A magnet ring has to turn with a motor shaft at 3,030 rpm in front of a sensor. I need its carrier, 1,200 a year. Measure rearward from the brake's rear face.

The shaft offers a 27 mm seat from 0 to 5.5 mm, with a flat on top, 13 mm from the axis. Three screw heads stand on the brake's face, 5.7 mm across and 1.7 mm high, on a 62 mm circle. The magnet ring is 50 mm inside, 65 mm outside and 1.2 mm thick; its front belongs at 7.5 mm.

A second ring on its own carrier, 44 mm across, turns slowly in the same plane and begins at 6 mm. The ring's distance to the sensor is set at assembly, so allow 0.5 mm of travel toward the brake. The space is dry, but brake dust is possible. A key can reach the carrier from above.

Two things crowd this carrier: screw heads in front and a second ring nested inside it. The section is therefore a stepped dish. A 52 mm boss passes inside the screw heads with 2.1 mm to spare, and the rim widens to 65 mm only 5 mm from the hub's front, behind them. From there a 46 mm hollow takes the slow carrier, 1 mm clear all round and 0.5 mm clear at its floor. Boss and rim meet in a ring 3 mm wide.

The magnet ring sits on a face 7 mm from the hub's front, round a 49.95 mm pilot that leaves room for adhesive. Bore, ring seat and pilot are turned in one chucking from 6061-T6, because any run-out shows up as angle error.

An M3 set screw through the boss bears on the shaft's flat. The hub can thus slide to its gap before it is locked, with 0.5 mm free to the brake side. At the end of that travel, though, a flat front would have no air left and rub on the brake's fixed face. The boss's front is therefore faced back by 0.3 mm, to z = 0.3, round a 34 mm land. Inside the brake's 40 mm bore this land stops on the shaft's shoulder, which leaves the boss 0.3 mm of air at full travel. Without the land the hub could slide 0.3 mm further and rub after all.

The model, in build123d:

```python
"""Motor encoder hub.

z = 0 is the hub's front face, 0.5 mm behind the brake's rear face; z runs rearward and +y points up.
Names that end in _X are stations along the shaft's axis, on which the brake's rear face lies at 24.
"""

import math
from build123d import *

BOND = 0.05  # room for adhesive in a round seat
EDGE = 0.3
SHAFT_END_X = 29.5
HUB_SEAT_D = 27  # for the motor encoder
MOTOR_HUB_X = 24.5
MOTOR_BOSS_D = 52
FRONT_LAND = (34, 0.3)  # diameter, height; it stops on the shaft's shoulder and keeps the boss off the brake
MOTOR_SET_Z = 2.7
MOTOR_RING = (50, 65)
RING_X = 31.5
RING_PILOT = 0.8
DISH_D = 46
SET_ANGLE = 90
UP = (Align.CENTER, Align.CENTER, Align.MIN)


def broken(corners):
    """Corners (diameter, z) or (diameter, z, chamfer) as plain points (diameter, z)."""
    points = []
    for before, corner, after in zip(corners[-1:] + corners[:-1], corners, corners[1:] + corners[:1]):
        if len(corner) == 2:
            points.append(corner)
            continue
        for other in (before, after):
            share = corner[2] / math.hypot((other[0] - corner[0]) / 2, other[1] - corner[1])
            points.append((corner[0] + (other[0] - corner[0]) * share, corner[1] + (other[1] - corner[1]) * share))
    return points


def section(corners):
    """Half section of a turned piece, to revolve about z."""
    return Face(Wire.make_polygon([(d / 2, 0, z) for d, z in broken(corners)]))


def radial(angle, radius, z):
    """A place on a rim, with its z axis pointing outward."""
    return Rot(0, 0, angle) * Pos(radius, 0, z) * Rot(0, 90, 0)


MOTOR_RING_Z = RING_X - MOTOR_HUB_X
DISH_Z = SHAFT_END_X - MOTOR_HUB_X
MOTOR_HUB_SECTION = [
    (HUB_SEAT_D, 0, EDGE), (FRONT_LAND[0], 0), FRONT_LAND, (MOTOR_BOSS_D, FRONT_LAND[1], EDGE),
    (MOTOR_BOSS_D, DISH_Z), (MOTOR_RING[1], DISH_Z, EDGE), (MOTOR_RING[1], MOTOR_RING_Z),
    (MOTOR_RING[0] - BOND, MOTOR_RING_Z), (MOTOR_RING[0] - BOND, MOTOR_RING_Z + RING_PILOT, EDGE),
    (DISH_D, MOTOR_RING_Z + RING_PILOT), (DISH_D, DISH_Z), (HUB_SEAT_D, DISH_Z),
]

with BuildPart() as hub:
    revolve(section(MOTOR_HUB_SECTION), Axis.Z)
    with Locations(radial(SET_ANGLE, 0, MOTOR_SET_Z)):
        Cylinder(3 / 2, MOTOR_BOSS_D, align=UP, mode=Mode.SUBTRACT)  # M3

result = hub.part
```
